A robot's wrist hangs between two fork beams. One of these pieces goes in each beam from outside, by hand; the same design must serve both. Depths are from the beam's outer face, inward.

- Beam: 40 mm bore, 6 mm thick, machined pad 70 mm across.
- Behind it, on one side, a reducer hub with a 40 mm bore from 6 mm inward; on the other a bearing 40 × 52 × 7 from 7 to 14 mm.
- Eight M4 screws on a 54 mm circle, with heads 2.2 mm high.
- Inside the piece a 10 mm shaft turns at up to 6,000 rpm in two bearings, 10 × 22 × 6, at 0 to 12 mm. The shaft pushes both ways. A 13 × 19 × 3 seal outside them keeps grease in. At the shaft's inner end turns a wave generator: 42 mm across from 15 mm inward on the bearing's side, 48 mm across from 16 mm inward on the reducer's.
- A pulley of 55 mm turns 6.5 mm outside the beam's face, and its 24 mm hub 4 mm outside.

Radial load is 0.9 kN at peak. 600 a year.

Everything here shares one axis, so I make a flanged bush: turned from C45, with the spigot and bearing bore ground in one chucking.

The spigot is 39.98 mm, which slides in by hand, and reaches 14.5 mm inward. That covers the support bearing on one side and enters the reducer's hub by 8.5 mm on the other. It stops 0.5 mm short of the nearer wave generator. The bore is 21.99 mm for the two small bearings. At its outer end the hole narrows to 19 mm for the seal, and the step takes thrust outward. A circlip groove of 23 mm beyond the inner bearing takes it the other way.

The pulley limits the flange. With 3 mm of flange and 2.2 mm of screw head, 1.3 mm is left, and the pulley's hub clears the flange by 1 mm. The flange is 66 mm across, inside the 70 mm pad, with eight 4.5 mm holes. These suit both sides, whether the screws end in the beam or in the reducer.

CAD program (FreeCAD, mm):

```python
"""Trunnion. Z points outward along its axis, from the middle of the fork: the beam's outer face is at z = 71."""

import math
import FreeCAD as App
import Part
from FreeCAD import Vector

Z = Vector(0, 0, 1)


def polar(radius, angle):
    return radius * math.cos(math.radians(angle)), radius * math.sin(math.radians(angle))


def ring(z, circle, count, start=0):
    """Evenly spaced spots on a bolt circle."""
    return [Vector(*polar(circle / 2, start + 360 * k / count), z) for k in range(count)]


CLEAR = {3: 3.4, 4: 4.5, 5: 5.5, 6: 6.6, 8: 9, 10: 11, 16: 18}
SLIP = 0.04  # comes off a spigot
TIGHT = 0.02  # interference of a bearing's ring
J5_HUB_CIRCLE, J5_HUB_COUNT = 54, 8
FORK_FLOOR = 71
TRUNNION_D = 40
TRUNNION_FLANGE = 3
INPUT_BEARING, INPUT_BEARING_Y = (10, 22, 6), 59  # C3 clearance, since both rings are pressed
TRUNNION_BORE, TRUNNION_SEAT = INPUT_BEARING[1] - TIGHT / 2, TRUNNION_D - SLIP / 2  # ground to M6 and g6, so that it slides in by hand
TRUNNION_SEAL = (13, 19, 3)
TRUNNION_END, TRUNNION_GROOVE = 56.5, (23, 57.9, INPUT_BEARING_Y)  # DIN 472 groove 22 x 1: the wave generator thrusts both ways, against the shoulder and against a ring in here
TRUNNION = [(TRUNNION_BORE, TRUNNION_END, 0.5), (TRUNNION_SEAT, TRUNNION_END, 0.5), (TRUNNION_SEAT, FORK_FLOOR), (66, FORK_FLOOR, 0.3), (66, FORK_FLOOR + TRUNNION_FLANGE, 0.3),
            (TRUNNION_SEAL[1], FORK_FLOOR + TRUNNION_FLANGE, 0.3), (TRUNNION_SEAL[1], FORK_FLOOR), (TRUNNION_BORE, FORK_FLOOR)]
TRUNNION_HOLES = ring(FORK_FLOOR + TRUNNION_FLANGE, J5_HUB_CIRCLE, J5_HUB_COUNT)


def broken(profile):
    """A turned outline with its chamfers drawn out, as points in the XZ plane."""
    points, outline = [Vector(c[0] / 2, 0, c[1]) for c in profile], []
    for k, (corner, p) in enumerate(zip(profile, points)):
        near = (points[k - 1], points[(k + 1) % len(points)])
        outline += [p + (q - p).normalize() * corner[2] for q in near] if len(corner) > 2 else [p]
    return outline


def turned(profile):
    """Revolves a turned outline about Z."""
    points = broken(profile)
    return Part.Face(Part.makePolygon(points + points[:1])).revolve(Vector(0, 0, 0), Z, 360)


groove_d, groove_start, groove_end = TRUNNION_GROOVE
groove = Part.makeCylinder(groove_d / 2, groove_end - groove_start, Vector(0, 0, groove_start))
holes = [Part.makeCylinder(CLEAR[4] / 2, TRUNNION_FLANGE, spot, -Z) for spot in TRUNNION_HOLES]

trunnion = turned(TRUNNION).cut(groove).cut(holes)

result = trunnion
Part.show(result)
```
